Hot gas from a breaker's arc chamber rises through an opening in the chamber's top, and this left half of a hood must cover the chamber, turn the gas out sideways and keep it from going forward to the trip unit. From the chamber's front screw hole, on the pole's middle plane, a second hole lies 108 mm behind and 5 mm higher, both 5.2 mm wide for M4 screws; the chamber's top is 36 mm higher, its opening runs from 5 to 102 mm behind, its side is 32.75 mm from the middle, and the next pole's share begins at 44 mm. The halves meet in the middle plane, where no straight gap may let gas through, and 6,000 of this half are needed a year.

Gas should leave sideways, so I raise a roof over the chamber and leave slits under its edge. The roof's underside is 6 mm above the chamber, and two bays, 44 and 52 mm long, open to the side through slits 3.4 mm high. The front is closed but for the seam.

Three ribs, 3 to 4 mm wide, carry the roof between the bays and stiffen the side wall, which is 2.75 mm thick. They reach 40.5 mm from the middle, clear of the next pole. At the middle, tongues of the roof's full thickness would end 0.15 mm short of the other half, and leave a straight gap up through the roof and forward through the front wall. So roof and end walls lap within their thickness: this half's outer layer reaches 4 mm over the other's inner one. The roof is 3 mm thick for this, which gives each layer 1.4 mm, with 0.2 mm between them. The chamber also opens under the rear wall, where a plain lap would leave a gap straight up. There the step runs on through the low collar behind the wall, and the outer layer comes down 3.6 mm behind the opening.

I ask the right half's designer for the match: a roof of 3 mm, an outer layer that ends 4.15 mm short of the middle plane, and an inner layer that reaches it. That inner layer is 1.4 mm thick in the roof, 2.9 mm in the front wall, 2.6 mm in the rear wall and 1.2 mm in the collar, where it ends 1.6 mm short of the rear edge. This half closes only on such a one, so the two must change together.

Glass-filled polyester moulding compound stands the heat and insulates. It is compression-moulded across the pole. Core and cavity meet in the slits, so these need no slides. Recesses seat the two screws against the side wall.

CAD program (CadQuery, mm):

```python
"""Left chute shell.

x = 0 is the pole's middle plane, y runs to the rear and z up; the front screw hole is at y = 218, z = 478."""

import math
import cadquery as cq

CLEAR = {3: 3.4, 4: 4.5, 5: 5.5, 6: 6.6, 8: 9, 10: 11}
DRAFT = 1
TAIL_Y = 520
POST_Y = 340
CHUTE_SEAT = POST_Y
LEDGE_Z = 392
UPPER_TOP = 466
CHUTE_HALF = 32.75
CHUTE_TOP = 514
SHELL_HALF = 35.5
RIB_HALF = 40.5
ROOF_Z = 523
ROOF_HALF, ROOF_T, SHOULDER_Z, SEAM_T, SEAM_LAP = 29.5, 3, 516, 1.4, 4
CHUTE_BOLTS, SHELL_BAYS = [(218, 478), (326, 483)], [(214, 259), (263, 316)]
RETAINER_Y = 192


def side(x):
    """Sketch in (y, z); it extrudes toward +x."""
    return cq.Workplane("YZ", origin=(x, 0, 0))


def front(y):
    """Sketch in (x, z); it extrudes toward -y."""
    return cq.Workplane("XZ", origin=(0, y, 0))


def box(u0, u1, v0, v1):
    return [(u0, v0), (u1, v0), (u1, v1), (u0, v1)]


def prism(plane, corners, depth, taper=DRAFT):
    return plane.polyline(corners).close().extrude(depth, taper=taper)


def duct(bay, depth, taper=DRAFT):
    """Leads the gas out under the roof's edges."""
    y0, y1, top, radius = bay[0] + 0.5, bay[1] - 0.5, ROOF_Z - ROOF_T, 2
    return (
        side(0)
        .moveTo(y0, UPPER_TOP)
        .lineTo(y1, UPPER_TOP)
        .lineTo(y1, top - radius)
        .tangentArcPoint((y1 - radius, top), relative=False)
        .lineTo(y0 + radius, top)
        .tangentArcPoint((y0, top - radius), relative=False)
        .close()
        .extrude(depth, taper=taper)
    )


(fore, middle), (_, aft) = SHELL_BAYS
foot, knee_z, end, over, (lug_y, lug_z) = 430, 472, aft + 4, ROOF_Z + 5, CHUTE_BOLTS[1]

shell = (
    side(0)
    .moveTo(fore - 4, knee_z)
    .lineTo(240, foot)
    .lineTo(end + 5, foot)
    .lineTo(end + 5, ROOF_Z)
    .lineTo(fore - 3, ROOF_Z)
    .tangentArcPoint((fore - 4, ROOF_Z - 1), relative=False)
    .close()
    .extrude(RIB_HALF, taper=DRAFT)
)
envelope = (
    prism(front(TAIL_Y), box(-1, RIB_HALF, 0, ROOF_Z + 0.2), TAIL_Y, taper=0)
    .edges("|Y").edges(">X").edges(">Z")
    .fillet(6.5)
)
shell = shell.intersect(envelope)

# leaves three ribs and a collar on a round-shouldered hood
hood = (
    prism(front(TAIL_Y), [(0, 0), (SHELL_HALF, 0), (SHELL_HALF, SHOULDER_Z), (0, SHOULDER_Z + 0.7)], TAIL_Y, taper=0)
    .edges("|Y").edges(">X").edges(">Z")
    .fillet(5)
)
field = [(fore, over), (fore, knee_z + 1), (248, foot - 5), (middle, foot - 5), (middle, over)]
fields = (
    prism(side(RIB_HALF), field, ROOF_HALF - RIB_HALF)
    .union(prism(side(RIB_HALF), box(*SHELL_BAYS[1], foot - 5, over), ROOF_HALF - RIB_HALF))
    .union(prism(side(RIB_HALF), box(end - 1, end + 20, foot - 5, over), -RIB_HALF))
    .cut(hood)
)
shell = shell.cut(fields)

# lug round the rear bolt, its two outer corners rounded
slope = math.atan2(10, lug_y + 7 - (end - 2))
reach = 4 * math.tan((math.pi / 2 - slope) / 2)
run, rise = reach * math.cos(slope), reach * math.sin(slope)
lug = (
    side(CHUTE_HALF)
    .moveTo(end - 2, lug_z - 16)
    .lineTo(lug_y + 7 - run, lug_z - 6 - rise)
    .tangentArcPoint((lug_y + 7, lug_z - 6 + reach), relative=False)
    .lineTo(lug_y + 7, lug_z + 6 - reach)
    .tangentArcPoint((lug_y + 7 - run, lug_z + 6 + rise), relative=False)
    .lineTo(end - 2, lug_z + 16)
    .close()
    .extrude(5.5, taper=DRAFT)
)
shell = shell.union(lug)

# seats for the bolt heads
shell = shell.cut(
    side(RIB_HALF).moveTo(lug_y + 5, lug_z).slot2D(20, 10).extrude(SHELL_HALF - RIB_HALF, taper=DRAFT)
).cut(
    side(RIB_HALF).moveTo(*CHUTE_BOLTS[0]).circle(5).extrude(SHELL_HALF - RIB_HALF, taper=DRAFT)
)

# room for the arc chamber, and the ducts
shell = shell.cut(prism(side(0), box(0, TAIL_Y, LEDGE_Z, CHUTE_TOP), CHUTE_HALF))
for bay in SHELL_BAYS:
    shell = shell.cut(duct(bay, ROOF_HALF))

# roof and end walls run on over the middle, clear of the chamber's top
play = 0.15
rim = prism(side(0), box(RETAINER_Y, CHUTE_SEAT, CHUTE_TOP + play, ROOF_Z + 2), SEAM_LAP)
shell = shell.union(shell.intersect(rim).mirror("YZ"))

# room for the other half's inner layer; it runs on into the collar, for the chamber opens under the rear wall too
lap_end = end - 1 + RIB_HALF * math.tan(math.radians(DRAFT))
inner = prism(side(-SEAM_LAP), box(fore - 4 + SEAM_T, lap_end - SEAM_T, CHUTE_TOP - 2, ROOF_Z - SEAM_T), SEAM_LAP + play).union(
    prism(side(-SEAM_LAP), box(aft, end + 5 - SEAM_T, CHUTE_TOP - 2, CHUTE_TOP + SEAM_T), SEAM_LAP + play)
)
shell = shell.cut(inner)

shell = shell.cut(side(0).pushPoints(CHUTE_BOLTS).circle(CLEAR[4] / 2).extrude(RIB_HALF))

result = shell.mirror("YZ")
```
